The robot's forearm is turned by a servo through one spur pair and a reducer. This is the gear on the motor.

All distances are from the motor's mounting face. The shaft is 19 mm across with a 6 mm key. It runs from a shoulder at 6 mm to its end at 40 mm, which has an M5 thread and takes a 25 mm washer. The mating wheel has 48 teeth of module 1.5 and 20° pressure angle. It lies between 26.5 and 46.5 mm, with its axis 58.5 mm from the motor's.

The motor goes in with the gear already on it, through a 52 mm hole. The worst torque is the motor's peak of 7 N m, at up to 3,000 rpm, both ways, in packed grease. Backlash should be small. We need 300 a year.

The centre distance settles the teeth: 2 x 58.5 / 1.5 - 48 = 30. The tip diameter is then 48 mm, which passes the 52 mm hole.

The gear is 34.5 mm long, from the shaft's shoulder to 0.5 mm past its end, so that the washer clamps the gear and not the shaft. The teeth take the last 18 mm and overlap the wheel by 14 mm. At 7 N m the tooth force is 7 / 0.0225 = 311 N, which is light for that width. The rest is a 33 mm hub.

Wear over years of reversing matters more than strength, hence 16MnCr5, hobbed and case-hardened. The bore is ground afterwards, to bring it true again. The keyway is broached, and leaves 8 mm of metal below the tooth roots. The teeth are 0.1 mm thin, for backlash.

The model, in CadQuery:

```python
"""J4 pinion. z = 0 is the shaft's shoulder, 6 mm out from the motor's mounting face; z points away from the motor."""

import math
import cadquery as cq


def polar(radius, angle):
    return radius * math.cos(math.radians(angle)), radius * math.sin(math.radians(angle))


LEAD = 0.6  # lead-in chamfer of bores and spigots
SERVO_J4 = dict(size=80, pilot=70, pilot_h=3, pcd=90, m=6, flange=9, shaft=19, reach=40, key=6, end_m=5, length=140)
J4_MODULE = 1.5
J4_PINION = 30
BACKLASH = 0.1


def keyway_depth(d, width):
    """From the axis to the back of a hub's keyway, DIN 6885."""
    return d / 2 + {4: 1.8, 5: 2.3, 6: 2.8}[width]


def half_tooth(module, teeth, radius, backlash):
    """Half the angle that an involute tooth of 20 degrees takes up at a radius."""
    involute = lambda a: math.tan(a) - a
    pitch, pressure = module * teeth / 2, math.radians(20)
    return math.degrees((math.pi * module / 2 - backlash) / (2 * pitch) + involute(pressure) - involute(math.acos(min(pitch * math.cos(pressure) / radius, 1))))


def spur_gear(module, teeth, z0, z1):
    root, tip = module * (teeth / 2 - 1.25), module * (teeth / 2 + 1)
    foot = module * teeth / 2 * math.cos(math.radians(20))
    flank = [(r, half_tooth(module, teeth, r, BACKLASH)) for r in (foot + (tip - foot) * f for f in (0, 0.15, 0.4, 0.7, 1))]
    step, wide = 360 / teeth, flank[0][1]
    outline = cq.Workplane("XY", origin=(0, 0, z0)).moveTo(*polar(root, -wide))
    for a in (k * step for k in range(teeth)):
        up, down = [polar(r, a - h) for r, h in flank], [polar(r, a + h) for r, h in flank[::-1]]
        outline = (
            outline.lineTo(*up[0])
            .spline(up[1:], includeCurrent=True)
            .threePointArc(polar(tip, a), down[0])
            .spline(down[1:], includeCurrent=True)
            .lineTo(*polar(root, a + wide))
            .threePointArc(polar(root, a + step / 2), polar(root, a + step - wide))
        )
    return outline.close().extrude(z1 - z0)


SHOULDER_H = 6  # from a motor's flange to its shaft's shoulder

servo = SERVO_J4
width = 18
hub = servo["shaft"] / 2 + 7
end = servo["reach"] + 0.5 - SHOULDER_H

gear = (
    cq.Workplane("XY")
    .circle(hub)
    .extrude(end - width)
    .union(spur_gear(J4_MODULE, J4_PINION, end - width, end))
    .faces("<Z")
    .workplane(origin=(0, 0, 0))
    .hole(servo["shaft"])
    .faces("<Z")
    .edges(cq.selectors.RadiusNthSelector(0))
    .chamfer(LEAD)
)

keyway = cq.Workplane("XY", origin=(0, 0, -1)).box(
    keyway_depth(servo["shaft"], servo["key"]), servo["key"], 51, centered=(False, True, False)
)

result = gear.cut(keyway)
```
